- Lets warm motor air out at the front of a garden tiller and keeps fingers and clods out.
- Datum: back plane z = 0, y up from the foot, x across.
- It fills a window in the cover: 144 mm wide at the foot, 102 mm wide at y = 29.
- The cover's wall is 2.5 mm thick and curves outward at about 300 mm radius. At the foot its inner face lies 2.5 mm ahead of the back plane at x = ±77 and 12 mm ahead in the middle.
- Behind it, five ribs touch z = 0 at 28 mm spacing. It goes in from above before the cover does, and the cover then traps it.
- Splashes and soil from outside, warm air from inside.
- 50,000 needed a year.

The cover and the ribs already trap the piece, so it needs no screws, only an edge that can't pass the window. I give it a 2 mm flange, 149 mm wide across its rounded corners near the foot, behind a body that fits the window with 0.3 mm to spare.

PP moulded in one shot suits the warm air and the wet. The front follows the cover's 300 mm curve and stands 12 mm proud of the back in the middle.

Four slots, 4 mm high at 6.2 mm pitch, pass the air but not a finger. The bars between them are about 2 mm thick but up to 12 mm deep, so they resist a poke. Two uprights at about x = ±28 shorten their span. Slots and outline are drafted along z, so a plain two-part mould makes it.

CAD program (FreeCAD, mm):

```python
"""Grille. Its back lies on z = 0, with Y upward."""

import FreeCAD as App
import Part
from FreeCAD import Vector
from math import atan2, cos, degrees, hypot, radians, tan

WINDOW = [(-72, 0, 0), (72, 0, 0), (51, 29, 4), (-51, 29, 4)]
GRILLE_BOW = 12
GRILLE_FLANGE = [(-77, 0.3, 2.6), (77, 0.3, 2.6), (52.5, 32, 4), (-52.5, 32, 4)]


def slope(angle):
    return tan(radians(angle))


def rounded(corners, inset=0, z=0):
    """A wire through anticlockwise corners (x, y, radius) at height z, drawn in by inset."""
    points, arcs = [Vector(x, y, z) for x, y, _ in corners], []
    for k, (here, (_, _, r)) in enumerate(zip(points, corners)):
        come = (here - points[k - 1]).normalize()
        go = (points[(k + 1) % len(points)] - here).normalize()
        half = come.getAngle(go) / 2
        inward, r = (go - come).normalize(), max(r - inset, 0) if r else 0
        here = here + inward * (inset / cos(half))
        reach = r * tan(half)
        arcs.append((here - come * reach, here + inward * (r * (1 / cos(half) - 1)), here + go * reach, r))
    edges = []
    for arc, following in zip(arcs, arcs[1:] + arcs[:1]):
        if arc[3] > 0:
            edges.append(Part.Arc(*arc[:3]).toShape())
        edges.append(Part.LineSegment(arc[2], following[0]).toShape())
    return Part.Wire(edges)


def oblong(x0, y0, x1, y1, r=0):
    return [(x0, y0, r), (x1, y0, r), (x1, y1, r), (x0, y1, r)]


def drafted(corners, z0, z1, draft=1, inset=0):
    """An extrusion from z0 that narrows toward z1."""
    foot = rounded(corners, inset, z0)
    crest = rounded(corners, inset + abs(z1 - z0) * slope(draft), z1)
    return Part.makeLoft([foot, crest], True, True)


def rib(a, b, root, z0, z1):
    """A drafted rib that stands on z0, with its foot from a to b."""
    dx, dy = b[0] - a[0], b[1] - a[1]
    length = hypot(dx, dy)
    return (
        drafted(oblong(-length / 2, -root / 2, length / 2, root / 2), z0, z1)
        .rotated(Vector(0, 0, 0), Vector(0, 0, 1), degrees(atan2(dy, dx)))
        .translated(Vector((a[0] + b[0]) / 2, (a[1] + b[1]) / 2, 0))
    )


bow = Part.makeCylinder(300, 80, Vector(0, 0, -40))
bow = bow.rotated(Vector(0, 0, 0), Vector(1, 0, 0), 90).translated(Vector(0, 0, GRILLE_BOW - 300))
grille = drafted(WINDOW, 0, GRILLE_BOW, 1, 0.3).common(bow)
grille = grille.fuse(drafted(GRILLE_FLANGE, 0, 2))

slots = Part.makeCompound([
    drafted(oblong(-80, 3.2 + 6.2 * k, 80, 7.2 + 6.2 * k), -1, GRILLE_BOW + 1, -1)
    for k in range(4)
])
slots = slots.common(drafted(WINDOW, -1, GRILLE_BOW + 1, -1, 3.1))
for side in (-1, 1):
    slots = slots.cut(rib((side * 26, 0), (side * 30, 30), 2.2, -1, GRILLE_BOW + 1))

result = grille.cut(slots).removeSplitter()
Part.show(result)
```
